A steel rod of 40 mm slides through the end plate of a spring barrel, at up to 0.3 m/s over a stroke of 157 mm. Design its guide. The plate is 30 mm thick in all and has a 60 mm bore. Inside the barrel, coil springs with a clear bore of 112 mm surround the rod; the plate that squeezes them hangs on the rod's far end, up to about 490 mm from the plate's outer face, and comes no nearer than about 310 mm. The springs push on the end plate, not on the guide, but coils never push quite straight: allow 1 kN sideways at the rod's far end. Outside, the eye on the rod's near end comes to within 14 mm of the plate's outer face, and four 6 mm vents, which must stay open, pass through the plate on a circle of 107 mm round the bore. Glass dust settles on the rod outside. The guide must be greased from outside. We make 400 barrels a year.

The rod's far end has no other support, so the guide must be long. It reaches 110 mm inward from the plate's outer face and carries the rod over 118 mm, about three diameters. With a bore of 40.05 mm the rod can tilt by 0.05 in 118, or about 0.2 mm at the far end. The side load of 1 kN acts there, 0.44 m from the guide's middle, and presses the guide's ends with about 6 × 440,000 / (40 × 118²) = 5 N/mm², which greased bronze bears.

Phosphor bronze runs well on steel with grease. The guide is one piece turned from bar, which keeps bore and seat on one axis.

A 59.97 mm body fits the plate's bore and stays well inside the springs. Outside, a flange of 100 x 12 mm stays 2 mm short of the eye and 0.5 mm inside the vents, and takes four countersunk M6 screws. Its bore opens to 48 mm for the last 4 mm, to hold a wiper that keeps glass dust out. A nipple thread in the flange's rim leads through a 3 mm hole to the rod. The hole opens 3 mm from the wiper's seat, and a plain bore would have nothing to lead grease round the rod or along the 115 mm to the inner end, so most of it would leave past the wiper. The bore therefore has a spiral grease groove, 3 mm wide and 1 mm deep, that runs in two turns from the hole to 10 mm short of the inner end. The turns lie 51 mm apart, and the rod's stroke of 157 mm spreads the grease between them. The groove takes 6% of the bore's surface, which leaves the pressure at the ends at about 5 N/mm².

CAD program (build123d, mm):

```python
"""Rod guide."""

from collections import namedtuple
from math import acos, cos, radians, sin, tan
from build123d import *

CUT = Mode.SUBTRACT
Holes = namedtuple("Holes", "plane at d depth tap sink ream point", defaults=(None, None, False, 140))
Seat = namedtuple("Seat", "plane d depth hole cored fit", defaults=(0, False, True))
Facing = namedtuple("Facing", "plane d hole stock", defaults=(0, 3))
Flat = namedtuple("Flat", "plane length width stock", defaults=(3,))
Keyseat = namedtuple("Keyseat", "plane length width depth")
Groove = namedtuple("Groove", "d start width radius", defaults=(0,))
Spiral = namedtuple("Spiral", "d start end lead width depth")  # a groove in a bore
Bolts = namedtuple("Bolts", "plane at m length grip head", defaults=("Screw",))
Turned = namedtuple("Turned", "start outside inside chamfer", defaults=((), 0.5))  # rows: (diameter, up to z)


def up(z, x=0, y=0):
    return Plane((x, y, z), (1, 0, 0), (0, 0, 1))


def front(x, y=0, z=0):
    return Plane((x, y, z), (0, 1, 0), (1, 0, 0))


def polar(r, angle):
    return r * cos(radians(angle)), r * sin(radians(angle))


def circle(d, count, first=None):
    return [polar(d / 2, (180 / count if first is None else first) + 360 * k / count) for k in range(count)]


def box(x0, x1, y0, y1, r=0):
    return [(x0, y0, r), (x1, y0, r), (x1, y1, r), (x0, y1, r)]


def tapped(plane, at, m, depth):
    return Holes(plane, at, TAP_DRILL[m], depth + 2 * PITCH[m], tap=(m, depth))


def clearance_for(bolts, thickness=0):
    top = thickness or bolts.grip
    sink = (COUNTERBORE[bolts.m], top - bolts.grip) if top > bolts.grip else None
    if bolts.head == "Countersunk screw":
        sink = (2.24 * bolts.m, 0)
    return Holes(bolts.plane.offset(top), bolts.at, CLEARANCE[bolts.m], top + 1, sink=sink)


def nipple_hole(plane, depth):
    return tapped(plane, [(0, 0)], 6, 8)._replace(depth=depth)


PITCH = {3: 0.5, 4: 0.7, 5: 0.8, 6: 1, 8: 1.25, 10: 1.5, 12: 1.75, 16: 2, 20: 2.5, 24: 3}
TAP_DRILL = {3: 2.5, 4: 3.3, 5: 4.2, 6: 5, 8: 6.8, 10: 8.5, 12: 10.2, 16: 14, 20: 17.5, 24: 21}
CLEARANCE = {3: 3.2, 4: 4.5, 5: 5.5, 6: 6.6, 8: 9, 10: 11, 12: 13.5, 16: 17.5, 20: 24}
COUNTERBORE = {6: 11, 8: 14, 10: 17.5, 12: 20, 16: 26, 20: 33}
LEAD_IN = 0.8
WIPER = (40, 48, 4)
GUIDE = Turned(-110, [(59.97, 0), (100, 12)], [(40.05, 8), (WIPER[1], 12)])
GUIDE_BOLTS, GUIDE_NIPPLE = Bolts(up(0), circle(82, 4), 6, 25, 12, "Countersunk screw"), front(50, 0, 5)
GREASE_GROOVE = Spiral(GUIDE.inside[0][0], -98.5, 5, 51.25, 3, 1)  # two turns up from its inner end, it runs across the nipple's hole


def outline(plane, corners):
    """A face through these corners, each rounded by its radius."""
    spots, ends = [Vector(c[0], c[1]) for c in corners], []
    for k, (p, corner) in enumerate(zip(spots, corners)):
        a, b = (spots[k - 1] - p).normalized(), (spots[(k + 1) % len(spots)] - p).normalized()
        r, half = corner[2] if len(corner) > 2 else 0, acos(max(-1, min(1, a.dot(b)))) / 2
        ends.append([p + a * (r / tan(half)), p + (a + b).normalized() * (r / sin(half) - r), p + b * (r / tan(half))] if r else [p])
    edges = []
    for before, here in zip(ends[-1:] + ends, ends):
        if (before[-1] - here[0]).length > 1e-6:
            edges.append(Edge.make_line(before[-1], here[0]))
        if len(here) == 3:
            edges.append(Edge.make_three_point_arc(*here))
    face = Face(Wire(edges))
    return plane * (face if face.normal_at().Z > 0 else -face)


def spin(plane, corners, mode=Mode.ADD):
    """Revolves corners (radius, height) about the plane's z."""
    revolve(outline(Plane(plane.location * Plane.XZ.location), corners), Axis(plane.origin, plane.z_dir), mode=mode)


def contour(start, rows, chamfer, way=1):
    """(radius, z) along stepped diameters, the outer corners chamfered; way is -1 in a bore."""
    points, z = [], start
    for k, (d, end) in enumerate(rows):
        for at, inward, other in ((z, 1, k - 1), (end, -1, k + 1)):
            step = way * (d - rows[other][0]) / 2 if 0 <= other < len(rows) else 2 * chamfer
            c = min(chamfer, step / 2)
            points += [(d / 2 - way * c, at), (d / 2, at + inward * c)][::inward] if c > 0.1 else [(d / 2, at)]
        z = end
    return points


def contours(shape):
    """The outside and the inside of a turned piece."""
    outer, inner = contour(shape.start, shape.outside, shape.chamfer), contour(shape.start, shape.inside, shape.chamfer, -1)
    if inner and inner[-1][1] < outer[-1][1]:
        inner[-2:] = [(inner[-2][0], inner[-1][1]), (0, inner[-1][1]), (0, outer[-1][1])]
    return outer, inner or [(0, shape.start), (0, outer[-1][1])]


def turn(shape, mode=Mode.ADD):
    outer, inner = contours(shape)
    spin(up(0), outer + inner[::-1], mode)


def cutters(cut):
    """The room that a machined feature takes out."""
    def spun(points, at=((0, 0),)):
        solid = Solid.revolve(outline(Plane.XZ, points), 360, Axis.Z)
        return [cut.plane.location * Pos(*p) * solid for p in at]

    if isinstance(cut, Flat):
        return [Solid.extrude(outline(cut.plane, box(-cut.length / 2, cut.length / 2, -cut.width / 2, cut.width / 2, 10)), cut.plane.z_dir * (cut.stock + 1))]
    if isinstance(cut, Keyseat):
        slot = box(-cut.length / 2, cut.length / 2, -cut.width / 2, cut.width / 2, cut.width / 2)
        return [Solid.extrude(outline(cut.plane.offset(1), slot), cut.plane.z_dir * -(cut.depth + 1))]
    r = cut.d / 2
    if isinstance(cut, Groove):
        return [Solid.revolve(outline(Plane.XZ, box(r, r + 10, cut.start, cut.start + cut.width, cut.radius)), 360, Axis.Z)]
    if isinstance(cut, Spiral):
        path = Edge.make_helix(cut.lead, cut.end - cut.start, r, (0, 0, cut.start))
        section = outline(Plane((r, 0, cut.start), (1, 0, 0), path % 0), box(-1, cut.depth, -cut.width / 2, cut.width / 2))
        return [Solid.sweep(section, path, is_frenet=True)]
    if isinstance(cut, Facing):
        return spun(box(cut.hole / 2, r, 0, cut.stock + 1))
    if isinstance(cut, Seat):
        mouth = [(r + LEAD_IN, 0), (r, -LEAD_IN)] if cut.fit else [(r, 0)]
        return spun([(0, 0), *mouth, (r, -cut.depth), (0, -cut.depth)])
    wall = [(r, -cut.depth), (0, -cut.depth - r / tan(radians(cut.point / 2)))]
    if cut.tap:
        wall = [(cut.tap[0] / 2, -cut.tap[1]), (r, -cut.tap[1])] + wall
    r = wall[0][0]
    if not cut.sink:
        return spun([(0, 1), (r, 1), *wall], cut.at)
    wide, deep = cut.sink[0] / 2, cut.sink[1]
    return spun([(0, 1), (wide, 1), (wide, -deep), (r, -deep if deep else r - wide), *wall], cut.at)


def machine(*cuts):
    for cut in cuts:
        add(cutters(cut), mode=CUT)


def turned_piece(shape, *cuts):
    with BuildPart() as part:
        turn(shape)
        machine(*cuts)
    return part.part


GUIDE_HOLES = [clearance_for(GUIDE_BOLTS), nipple_hole(GUIDE_NIPPLE, 12), Holes(GUIDE_NIPPLE, [(0, 0)], 3, 32)]

result = turned_piece(GUIDE, *GUIDE_HOLES, GREASE_GROOVE)
```
